The plate joins two air-cylinder rods to a slide table. Datum: x from the table's front edge, y from its centre line, z from its face.

- Rods: y ±18, z 30; together they push forward with 440 N and pull back with 369 N. Each clamps the plate loosely between a flange at x 16 and a 14 mm head, 5 thick, on an 8 mm sleeve 10.15 long. Allow 0.15 axial and 0.5 radial play; heads stay below the front face.
- Table: pads at z 6.5, outward from y ±7, end at x 13.5 in shoulders facing rearward, with a notch behind to z 4.1. Floor between pads z 3.8. Legs from y ±24, tops z 15.5.
- M5 screws from below: x 8, y ±11.5, reaching z 16.2.
- Stop bolt M12 × 1: y 0, z 12.5; its locknut, 17 across flats, sits on the front face.
- Bumper: y 0, z 30, rear; 7.8 mm barb, foot 5.4 long.
- Tooling: three M6 threads in front.

Stay below z 46. 3,000 yearly.

Thrust enters at z 30 and leaves at the table's pads, so the plate is a short lever. I mill it from 7075-T6 bar, 16 mm thick, and anodise it. Across the stop bolt's hole the bending stress from the thrust is about 6 MPa; the joints set the thickness, not strength.

Each rod gets a 9 mm hole with a 15 mm well, 6 mm deep. The 10 mm left under the head gives the 0.15 mm of play, and the head lies below the face.

Two heels, 9.5 mm wide and 2 mm high, hook behind the table's shoulders. They carry the 440 N push at 11.6 MPa, so the screws needn't hold that by friction. The 369 N pull draws the heels off their shoulders, and there friction does hold the plate: at a coefficient of 0.15 it takes 1.2 kN of clamping from each M5 screw, which gives about 5 kN when properly tightened. Between the pads a keel reaches down to z 4.5, which leaves 2 mm of metal under the M12 thread.

The plate clears the legs' tops by 0.2 mm, so it seats only on the pads. The M6 threads form a triangle that leaves the locknut free.

The part in FreeCAD (millimetres):

```python
"""End plate."""

import FreeCAD as App
import Part
from FreeCAD import Vector

CONE = 0.3  # length of a 118 degree drill point, in diameters
LEAD = 0.4  # lead-in chamfer
BORE_Y = 18
BORE_Z = 30
PLATE_T, PLATE_W, PLATE_TOP, PLATE_BEVEL = 16, 60, 39, 1.2
BUMPER_SEAT_L = 5.5
CATCH_BORE, CATCH_D, CATCH_W, CATCH_AT = 7, 8, 2, 0.3  # the bumper snaps into a groove above the floor of its seat
BEAD_Y, BEAD_W, BEAD_H, BEAD_R, BEAD_BEVEL = 23.5, 1.2, 0.7, 3.5, 1.8
SHOULDER_GAP, TONGUE_PLAY, TONGUE_BEVEL, KEEL_Y, KEEL_Z = 0.2, 0.1, 0.8, 5.5, 4.5
HEEL, HEEL_YS = 2.5, (9.5, 19)  # two heels hook behind shoulders of the table, which take the stop's blow
FLOAT_HOLE, FLOAT_WELL, FLOAT_WELL_DEPTH = 9, 15, 6
TOOL_HOLES, TOOL_THREAD = [(0, BORE_Z), (19, 15), (-19, 15)], 9  # M6 workpiece threads; a 17 mm socket passes their screws' heads to the locknut
FOOT_Y = 11.5
FOOT_THREAD = 11
FOOT_DRILL = 12.5
LEG_Z = 15.5
LEG_IN = 24
LEDGE_Z = 6.5
ADJUSTER_Z = 12.5
ADJUSTER_D = 12
SIDES = (1, -1)


def turned(outline):
    """A round piece, from the (diameter, z) corners of its half section."""
    points = [Vector(d / 2, 0, z) for d, z in outline]
    section = Part.Face(Part.makePolygon(points + points[:1]))
    return section.revolve(Vector(0, 0, 0), Vector(0, 0, 1), 360)


def drilling(d, depth, mouth, pilot, pilot_depth):
    """A hole from z = 0 downward: lead-in, bore, the pilot drill's run-on and its point."""
    return turned([(0, 0), (d + 2 * mouth, 0), (d, -mouth), (d, -depth),
                   (pilot, -depth), (pilot, -pilot_depth), (0, -pilot_depth - CONE * pilot)])


def passage(d, length, mouth=LEAD, far_mouth=LEAD):
    """A through hole from z = 0 downward, with its lead-ins."""
    far = [(d, far_mouth - length), (d + 2 * far_mouth, -length)] if far_mouth else [(d, -length)]
    return turned([(0, 0), (d + 2 * mouth, 0), (d, -mouth), *far, (0, -length)])


def bumper_seat(depth):
    """A flat-bottomed hole from z = 0 downward, with the groove for a barb."""
    return turned([(0, 0), (CATCH_BORE + 2 * LEAD, 0), (CATCH_BORE, -LEAD),
                   *groove(CATCH_AT - depth, CATCH_W, CATCH_D, CATCH_BORE)[::-1],
                   (CATCH_BORE, -depth), (0, -depth)])


def facing(piece, direction, *points):
    """Copies of a piece, placed on a face that looks in this direction."""
    turn = App.Rotation(Vector(0, 0, 1), Vector(*direction))
    return [piece.transformed(App.Placement(Vector(*p), turn).toMatrix()) for p in points]


TONGUE_Y = LEG_IN - TONGUE_PLAY
FOOT, SHOULDER = (KEEL_Y, LEDGE_Z), (TONGUE_Y, LEG_Z + SHOULDER_GAP)  # rebates for the table's pads and legs


def end_plate_outline():
    side, crest = PLATE_W / 2, PLATE_TOP + BEAD_H
    lower = [(KEEL_Y, KEEL_Z), FOOT, (TONGUE_Y - TONGUE_BEVEL, LEDGE_Z), (TONGUE_Y, LEDGE_Z + TONGUE_BEVEL),
             SHOULDER, (side, SHOULDER[1])]
    upper = [(side, crest - BEAD_BEVEL), (side - BEAD_BEVEL, crest), (BEAD_Y + BEAD_W, crest), (BEAD_Y, PLATE_TOP),
             (PLATE_BEVEL - side, PLATE_TOP), (-side, PLATE_TOP - PLATE_BEVEL)]
    points = [Vector(0, y, z) for y, z in [(-y, z) for y, z in lower[::-1]] + lower + upper]
    return Part.Face(Part.makePolygon(points + points[:1]))


def heels(x):
    """Both heels under a foot, from this x toward the rear."""
    inner, outer = HEEL_YS
    return [Part.makeBox(HEEL, outer - inner, LEDGE_Z - KEEL_Z, Vector(x, y, KEEL_Z)) for y in (inner, -outer)]


def groove(at, width, root, d):
    return [(d, at), (root, at), (root, at + width), (d, at + width)]


adjuster, tool_thread = passage(ADJUSTER_D, PLATE_T), passage(6, TOOL_THREAD, far_mouth=0)
tool_drill, foot_thread, seat = passage(5, PLATE_T), drilling(5, FOOT_THREAD, 0.3, 4.2, FOOT_DRILL), bumper_seat(BUMPER_SEAT_L)

plate = end_plate_outline().extrude(Vector(PLATE_T, 0, 0))
bead_root = [e for e in plate.Edges
             if abs(e.CenterOfMass.y - BEAD_Y) < 0.01 and abs(e.CenterOfMass.z - PLATE_TOP) < 0.01]
plate = plate.makeFillet(BEAD_R, bead_root)
plate = plate.multiFuse(heels(PLATE_T - HEEL)).removeSplitter()

holes = []
for s in SIDES:
    center = Vector(0, s * BORE_Y, BORE_Z)
    holes.append(Part.makeCylinder(FLOAT_HOLE / 2, PLATE_T, center, Vector(1, 0, 0)))
    holes.append(Part.makeCylinder(FLOAT_WELL / 2, FLOAT_WELL_DEPTH, center, Vector(1, 0, 0)))
holes += facing(adjuster, (-1, 0, 0), (0, 0, ADJUSTER_Z))
for piece in (tool_thread, tool_drill):
    holes += facing(piece, (-1, 0, 0), *[(0, y, z) for y, z in TOOL_HOLES])
holes += facing(seat, (1, 0, 0), (PLATE_T, 0, BORE_Z))
holes += facing(foot_thread, (0, 0, -1), *[(PLATE_T / 2, s * FOOT_Y, LEDGE_Z) for s in SIDES])
for hole in holes:
    plate = plate.cut(hole)

result = plate.removeSplitter()
Part.show(result)
```
